This piece joins a camera to its tilt unit, covers both and carries two lamps that look where the camera looks. Datum is the tilt axis, x along the line of sight, z up.

Both units are 47 mm wide, centred. The tilt unit fills x ±11.5 up to z 37.7, with M3 threads in each side at x 0, z 18, 25.5 and 33. The camera starts at x 22, spans z -16 to 36, and has M3 threads in each side at x 29.5, z -0.5 and 18.5. Its window is at x 69; the lamps must stay behind it. They are 23 mm across and 11 long, on M10 studs at y ±39, z 9.

Fixed cheeks stand beside the axis from y ±25 outward, rounded to 12 mm radius; the head turns between them, 25 degrees down to 75 up. Someone will lift the 13 kg crawler by this. Wet, 400 a year.

Two blocks of equal width, screwed from the sides, call for an upturned channel. It is laser-cut and bent from 1.5 mm quarter-hard stainless 304, which is stiff once folded.

The channel is 47.3 mm wide inside, so both units slide in, and the ten side screws draw the flanks in by the 0.15 mm of play on each side. Its top lies at z 41, and it runs from x -12, just behind the tilt unit, to x 35.

Over the fixed cheeks the flanks end at z 13.5, which leaves 1.5 mm to their rounded ends at any tilt. Only ahead of x 17 do they reach down, to the camera's lower screws.

The lamp ears are part of the same sheet, bent outward at the front of each flank. Their faces lie at x 38.5, so the lamps end at 49.5, well behind the window. A 13 mm end radius backs the whole 23 mm lamp, and the studs pass 10.4 mm holes.

The ears set the sheet's temper. If someone takes the crawler by one lamp and pulls along the line of sight, 128 N at 14.6 mm from the flank bends the 26 x 1.5 mm section at the fold to 191 MPa, and a jerk of twice the weight to 382 MPa. Annealed 304 yields at 205 MPa, so the ear would stay bent. Quarter-hard 304 yields at about 515 MPa, 1.35 times the stress of that jerk. It still takes a 90 degree fold with an inside radius of one thickness, which is the 1.5 mm of every bend here.

A wet hand will close on the cut edges with 13 kg below, and sharp from the laser they would cut it. The blank is therefore deburred and its edges rounded to 0.3 mm all round, on both faces, before it is folded.

The model, in CadQuery:

```python
"""Camera hood."""

import cadquery as cq

CLEAR = {2: 2.4, 2.5: 2.9, 3: 3.4, 4: 4.5, 5: 5.5}  # ISO 273 medium
SHEET = 1.5  # quarter-hard 304; its cut edges, drawn sharp, are rounded to 0.3 before folding
EDGE = 0.5
HULL_W = 120
LAMP_M = 10
HOOD_IN, HOOD_TOP, HOOD_BACK, HOOD_FRONT, HOOD_SKIRT, HOOD_LEG = 23.5, 41, -12, 35, 13.5, 17
HOOD_NOTCH = (8, 2)  # in the skirt, behind the leg
HOOD_R, HOOD_PLAY = 1.5, 0.15  # the side screws draw the flanks in by this play
HOOD_OUT = HOOD_IN + HOOD_PLAY + SHEET
EAR_Y, EAR_Z, EAR_R = 39, 9, 13
EAR_X = HOOD_FRONT + EDGE + HOOD_R + SHEET  # front face of the lamp ears, bent just clear of the hood's edge
HOOD_SERVO_HOLES = [(0, 18 + k * 7.5) for k in range(3)]
HOOD_CAMERA_HOLES = [(29.5, EAR_Z + s * 9.5) for s in (-1, 1)]

low, bend = EAR_Z - EAR_R, HOOD_R + SHEET

lamp_plate = (
    cq.Workplane("YZ", origin=(0, 0, EAR_Z))
    .slot2D(2 * EAR_Y + 2 * EAR_R, 2 * EAR_R)
    .pushPoints([(EAR_Y, 0)])
    .circle(LAMP_M / 2 + 0.2)
    .extrude(2 * EAR_X)
)
ear = (
    cq.Workplane("XY", origin=(0, 0, low))
    .moveTo(HOOD_FRONT - 2, HOOD_OUT - SHEET)
    .lineTo(EAR_X - bend, HOOD_OUT - SHEET)
    .tangentArcPoint((bend, bend))
    .lineTo(EAR_X, EAR_Y + 2 * EAR_R)
    .lineTo(EAR_X - SHEET, EAR_Y + 2 * EAR_R)
    .lineTo(EAR_X - SHEET, HOOD_OUT + HOOD_R)
    .tangentArcPoint((-HOOD_R, -HOOD_R))
    .lineTo(HOOD_FRONT - 2, HOOD_OUT)
    .close()
    .extrude(2 * EAR_R)
    .intersect(lamp_plate)
)

notch, rise = HOOD_LEG - HOOD_NOTCH[0], HOOD_NOTCH[1]
points = [(HOOD_BACK, HOOD_SKIRT), (notch - rise, HOOD_SKIRT), (notch, HOOD_SKIRT + rise), (HOOD_LEG, HOOD_SKIRT + rise), (HOOD_LEG, low),
          (HOOD_FRONT, low), (HOOD_FRONT, HOOD_TOP), (HOOD_BACK, HOOD_TOP)]
flank = (
    cq.Workplane("XZ", origin=(0, HULL_W / 2, 0))
    .polyline(points)
    .close()
    .extrude(HULL_W)
    .edges("|Y")
    .edges(cq.selectors.BoxSelector((HOOD_BACK - 1, -1, low - 1), (HOOD_LEG + 1, 1, HOOD_SKIRT + rise + 1)))
    .fillet(2)
    .pushPoints(HOOD_SERVO_HOLES + HOOD_CAMERA_HOLES)
    .circle(CLEAR[3] / 2)
    .cutBlind(HULL_W)
)
hood = (
    cq.Workplane("XY", origin=(HOOD_BACK, 0, low))
    .box(HOOD_FRONT - HOOD_BACK, 2 * HOOD_OUT, HOOD_TOP - low, centered=(False, True, False))
    .edges("|X and >Z")
    .fillet(bend)
    .faces("<X or >X or <Z")
    .shell(-SHEET)
    .intersect(flank)
    .union(ear)
    .union(ear.mirror("XZ"))
)

result = hood
```
